- Holds four single cores of house wiring where they enter a terminal compartment, so that a tug doesn't reach the terminals.
- Cores: 6 to 16 mm², about 4.5 to 8.1 mm over their insulation, carrying up to 32 A at mains voltage.
- Datum: middle of the flat seat of the terminal block, on which this part is screwed down; x across the cores.
- The cores lie at x -26, 0 and 26, with two neutrals side by side in the middle. The block has grooves for them, 1 mm deep.
- M3 threads below the seat at x ±15.25.
- Room: screw heads of the block begin at x ±33.5. Along the cores, the block's rear wall is 6.5 mm behind the datum, and its well begins 11 mm in front.
- An earthed metal cover lies 10.3 mm above the seat. Neither this part nor its screws may touch it, even on the thickest cores.
- 3,000 a year; indoors, beside warm terminals.

One bar, 66 x 10 mm, presses on all four cores. Its outer grooves are 9 mm wide for one core each, and the middle one is 18 mm wide for both neutrals: 2 x 8.1 = 16.2 mm. The grooves are 3 mm deep. With the block's 1 mm they close to 4 mm, so even the thinnest core is gripped before the bar touches its seat.

Height is scarce. The bar is 5.5 mm high, with 2.5 mm above the grooves. On 8.1 mm cores its top lies 8.1 - 1 + 2.5 = 9.6 mm above the seat, 0.7 mm under the cover. The screws therefore stand between the grooves, with their heads in wells 3 mm deep, 0.6 mm below the top.

It touches live wiring, so it is moulded in flame-retardant, glass-filled PBT. Grooves and wells open downward and upward and have draft, so the mould needs no slides.

CAD program (build123d, mm):

```python
"""Cable clamp. Presses the four cores of the house wiring onto the terminal base. Origin: middle of its top, z downward."""

from build123d import *

CLEAR = {3: 3.4, 4: 4.5, 5: 5.5, 6: 6.6}
DRAFT = 1
CORED_R = 0.5
TRAY_WALL = 2.5
STUD_PITCH = 26
TRAY_R = 2
GRIP_GROOVES = (9, 18, 9)
GRIP_DEPTH = 3
CABLE_GROOVE_R = 2.5
GRIP_W = 10
GRIP_SIDE = 1.5
GRIP_L, GRIP_H = 2 * STUD_PITCH + GRIP_GROOVES[0] + 2 * TRAY_WALL, GRIP_DEPTH + TRAY_WALL
GRIP_LAND = STUD_PITCH - sum(GRIP_GROOVES[:2]) / 2
GRIP_PITCH = GRIP_GROOVES[1] + GRIP_LAND
CUT = Mode.SUBTRACT


def level(part, z):
    """The edges of the level faces at this height."""
    return part.faces().filter_by(Plane.XY).filter_by_position(Axis.Z, z - 0.01, z + 0.01).edges()


def cable_grooves(play, depth):
    """One for each outer core and one for both neutrals, open toward +y."""
    with BuildSketch() as grooves:
        for k, width in enumerate(GRIP_GROOVES, -1):
            with Locations((k * STUD_PITCH, 0)):
                Trapezoid(width + 2 * play, depth, 90 + 2 * DRAFT, align=(Align.CENTER, Align.MIN))
        fillet(grooves.vertices().group_by(Axis.Y)[0], CABLE_GROOVE_R)
    return grooves.sketch


with BuildPart() as clamp:
    with BuildSketch():
        RectangleRounded(GRIP_L, GRIP_W, TRAY_R / 2)
    extrude(amount=GRIP_H, taper=DRAFT)
    extrude(Plane.XZ * Pos(0, TRAY_WALL) * cable_grooves(0, GRIP_DEPTH), amount=GRIP_W, both=True, mode=CUT)
    with BuildSketch():  # the screws' heads lie in wells
        with GridLocations(GRIP_PITCH, 0, 2, 1):
            RectangleRounded(GRIP_LAND - 2 * TRAY_WALL, GRIP_W - 2 * GRIP_SIDE, TRAY_R / 2)
    extrude(amount=GRIP_DEPTH, taper=DRAFT, mode=CUT)
    fillet(level(clamp, GRIP_DEPTH), CORED_R)
    with GridLocations(GRIP_PITCH, 0, 2, 1):
        Hole(CLEAR[3] / 2)

result = clamp.part
```
